We need the snare for a choker mouse trap: 120,000 a year, two in each trap. A spring pulls it up through a tunnel and presses the mouse's neck against the roof.

Heights are from the floor. The tunnel is 28 mm across with its axis at 18 mm. The snare moves in a slot across it, 7 mm from front to back, open at top and bottom, with 19 mm of room on each side of the tunnel's axis. It hangs from two ears of 1.4 mm spring wire, 21 mm apart, and must swivel on them. The ears are bends in the spring's wire, without a free end.

Set, the ears are at 48.2 mm, and the snare must be out of the tunnel and off the floor. Sprung and empty, they are at 78.3 mm; the snare then leans 22 degrees and should be above the roof. The pull on a neck is about 5 N, with a sharper blow at first. Cellars may be damp.

With no free end at the ears, the snare's own eyes have to open and close. That calls for wire that stays where pliers put it: 1.4 mm low-carbon steel, coppered against damp. A wire former bends it flat with both eyes open, and they are closed on the ears. Closed, they are 2 mm inside, so they swivel freely on 1.4 mm wire.

The bow has a radius of 16 mm on its centre line, which clears the tunnel's sides by 1.3 mm. It hangs 46 mm below the ears. When set, it therefore lies about 1.1 mm under the tunnel's floor and 1.5 mm above the ground. When sprung, its underside is 3 mm above the roof.

Above the bow the flanks draw in to meet the ears. At 33.4 mm wide, the noose fits the 38 mm of room. A 5 N pull at the middle of the bow bends it with about 2.5 x 10.5 = 26 N·mm, or 100 MPa. The first blow is higher and needs a test.

The part in FreeCAD (millimetres):

```python
"""Noose, with its eyes closed. The origin is midway between the eyes' centres, not on the floor; Z is up."""

import FreeCAD as App
import Part
from FreeCAD import Vector
from math import cos, radians, sin

NOOSE_WIRE, NOOSE_DROP, NOOSE_LEG = 1.4, 46, 15.4
BOW_R, FLANK_R, FLANK_ANGLE = 16, 48, 18
EYE_R, EYE_TAIL_R, EYE_TAIL_ANGLE = 1.7, 11, 35


def polar(centre, radius, angle):
    a = radians(angle)
    return centre + Vector(radius * cos(a), 0, radius * sin(a))


def flip(p):
    return Vector(-p.x, p.y, p.z)


# Right half, from the bottom of the bow up to the tail of the eye
bow_centre = Vector(0, 0, BOW_R - NOOSE_DROP)
bottom = Vector(0, 0, -NOOSE_DROP)
bow_mid = polar(bow_centre, BOW_R, -45)
bow_end = polar(bow_centre, BOW_R, 0)

flank_centre = Vector(BOW_R - FLANK_R, 0, bow_centre.z)
flank_mid = polar(flank_centre, FLANK_R, FLANK_ANGLE / 2)
flank_end = polar(flank_centre, FLANK_R, FLANK_ANGLE)

leg_end = polar(flank_end, NOOSE_LEG, FLANK_ANGLE + 90)

eye_centre = polar(leg_end, EYE_R, FLANK_ANGLE)
eye_mid = polar(eye_centre, EYE_R, FLANK_ANGLE + 90)
eye_end = polar(eye_centre, EYE_R, FLANK_ANGLE)

tail_centre = polar(eye_end, -EYE_TAIL_R, FLANK_ANGLE)
tail_mid = polar(tail_centre, EYE_TAIL_R, FLANK_ANGLE - EYE_TAIL_ANGLE / 2)
tail_angle = FLANK_ANGLE - EYE_TAIL_ANGLE
tail_end = polar(tail_centre, EYE_TAIL_R, tail_angle)

# A pear-shaped bow, wider than the tunnel, under two teardrop eyes.
path = Part.Wire([
    Part.Arc(tail_end, tail_mid, eye_end).toShape(),
    Part.Arc(eye_end, eye_mid, leg_end).toShape(),
    Part.LineSegment(leg_end, flank_end).toShape(),
    Part.Arc(flank_end, flank_mid, bow_end).toShape(),
    Part.Arc(bow_end, bow_mid, bottom).toShape(),
    Part.Arc(bottom, flip(bow_mid), flip(bow_end)).toShape(),
    Part.Arc(flip(bow_end), flip(flank_mid), flip(flank_end)).toShape(),
    Part.LineSegment(flip(flank_end), flip(leg_end)).toShape(),
    Part.Arc(flip(leg_end), flip(eye_mid), flip(eye_end)).toShape(),
    Part.Arc(flip(eye_end), flip(tail_mid), flip(tail_end)).toShape(),
])
diameter = NOOSE_WIRE

normal = Vector(-sin(radians(tail_angle)), 0, cos(radians(tail_angle)))
x_dir = Vector(0, 1, 0)
start = App.Placement(tail_end, App.Rotation(x_dir, normal.cross(x_dir), normal, "ZXY"))

profile = Part.Wire([Part.makeCircle(diameter / 2)])
profile.Placement = start

result = path.makePipeShell([profile], True, True)
Part.show(result)
```
